- Closes one side of a robot's battery cabinet against rain and cement splashes; 200 a year, for left and right.
- Datum: ground under the boom's slew axis; x forward, z up.
- The cabinet reaches from x −579 to −270. Its top, z 716 to 832.5, overhangs forward to x 59. A boom swings below the overhang, above z 345.
- Below z 345 the panel laps the hull's wall, from z 284, forward to x 170.
- M5 threads: (−566, 820), (−375, 820), (−154, 820), (−154, 730.5), (44.5, 774), (−566.5, 574), (−284.5, 412), (−284.5, 646), (−154, 330), (158, 330); shared with a hatch frame: (−566.5, 372), (−401, 330).
- Hatch opening: 110 × 38 at (−490, 318). Its handle's screw tips reach in at x −565 and −465, z 345.
- Two 22 mm rubber plugs: (−515, 777), (−422, 777).
- Bedded in polyurethane sealant on hull and frame.

The panel carries no load, so it is 2 mm aluminium, which is light and doesn't rust where the paint is scratched. Every surface that it covers lies in one plane. It can stay flat, cut by laser in one piece of 749 × 548.5 mm, with no seam to leak.

Its outline steps round the space in which the boom swings: a foot along the hull, a column, and an arm over the top. The same blank, turned over, fits the other side, so 200 a year are one part.

The panel hangs on the hull's three threads at z 330 through 5.5 mm holes, which place it. Such holes leave an M5 screw 0.25 mm each way. A welded frame of this size is easily 1 mm out, so some of its nine screws would miss them. The frame's nine holes are therefore 7 mm wide, which leaves 1 mm each way. A 9.5 mm button head still covers such a hole by 0.25 mm when its screw stands 1 mm off, and sealant fills the gap round the screw. The frame's designer is asked for a welding jig that keeps the nine threads within 1 mm of their places, and the hatch frame's designer for a 7 mm hole at (−566.5, 372) too. The two holes behind the hatch's handle are 6.6 mm, because they only make room for screw tips. The hatch's opening has 5 mm corners, and two 22 mm holes take the plugs.

CAD program (FreeCAD, mm):

```python
"""Side panel, drawn lying flat: y is the height above the ground, z the thickness."""

import FreeCAD as App
import Part
from FreeCAD import Vector

SIDES = (-1, 1)  # rear, front
CLEAR = {3: 3.4, 4: 4.5, 5: 5.5, 6: 6.6, 8: 9, 10: 11, 12: 13.5}
TAPE_GAP = 4
REAR_X = -579
DECK_Z = 345
STEP_X = 170
TUBE = 25
HANDLE_PITCH = 100
PORT_Z = 318
PANEL_T, PANEL_LOW, WALL_X, SOFFIT_Z, NOSE_WALL_X, ROOF_Z = 2, 284, -272, 718, 57, 836.5
LAND_Z = ROOF_Z - TAPE_GAP
REAR_POST_X, FRONT_POST_X, NOSE_POST_X = REAR_X + TUBE / 2, WALL_X - TUBE / 2, NOSE_WALL_X - TUBE / 2
TOP_SCREW_X, TOP_SCREW_Z, MID_SCREW_X, NOSE_SCREW_Z = (-566, -375, -154), 820, -154, 774
REAR_SCREW_Z, FRONT_SCREW_Z, HULL_SCREWS = 574, (412, 646), [(-154, 330), (158, 330)]
HATCH_SCREWS = [(REAR_POST_X, 372), (-401, 330)]
PLUGS, PLUG_HOLE = [(-515, 777), (-422, 777)], 22
HATCH_WINDOW = (-490, PORT_Z, 110, 38)
HATCH_HANDLE = (-515, 345)
FRAME_HOLE = 7  # for M5 screws in the welded frame, whose threads stray by up to 1


def outline(points):
    """A polygon."""
    corners = [Vector(x, y, 0) for x, y in points]
    return Part.Face(Part.makePolygon(corners + corners[:1]))


def window(x, y, length, width, r=10):
    box = Part.makeBox(length, width, PANEL_T, Vector(x - length / 2, y - width / 2, 0))
    upright = [e for e in box.Edges if e.BoundBox.ZLength > PANEL_T / 2]
    return box.makeFillet(r, upright)


def holes(points, d):
    return [Part.makeCylinder(d / 2, PANEL_T, Vector(x, y, 0)) for x, y in points]


def handle_holes(x, y):
    return [(x + s * HANDLE_PITCH / 2, y) for s in SIDES]


PANEL_SCREWS = [*[(x, TOP_SCREW_Z) for x in TOP_SCREW_X], (MID_SCREW_X, SOFFIT_Z + TUBE / 2), (NOSE_POST_X, NOSE_SCREW_Z), (REAR_POST_X, REAR_SCREW_Z),
                *[(FRONT_POST_X, z) for z in FRONT_SCREW_Z], *HULL_SCREWS]


def make_side_panel():
    wall, soffit, nose, top = WALL_X + PANEL_T, SOFFIT_Z - PANEL_T, NOSE_WALL_X + PANEL_T, LAND_Z
    panel = outline([(REAR_X, PANEL_LOW), (STEP_X, PANEL_LOW), (STEP_X, DECK_Z), (wall, DECK_Z), (wall, soffit), (nose, soffit), (nose, top), (REAR_X, top)])
    panel = panel.extrude(Vector(0, 0, PANEL_T))
    cuts = holes([at for at in PANEL_SCREWS + HATCH_SCREWS if at[1] < DECK_Z], CLEAR[5])  # on the hull, which places the panel
    cuts += holes([at for at in PANEL_SCREWS + HATCH_SCREWS if at[1] > DECK_Z], FRAME_HOLE)
    cuts += holes(handle_holes(*HATCH_HANDLE), CLEAR[6])  # room for the tips of the hatch's screws
    cuts += holes(PLUGS, PLUG_HOLE)
    cuts.append(window(*HATCH_WINDOW, 5))
    return panel.cut(cuts)


result = make_side_panel()
Part.show(result)
```
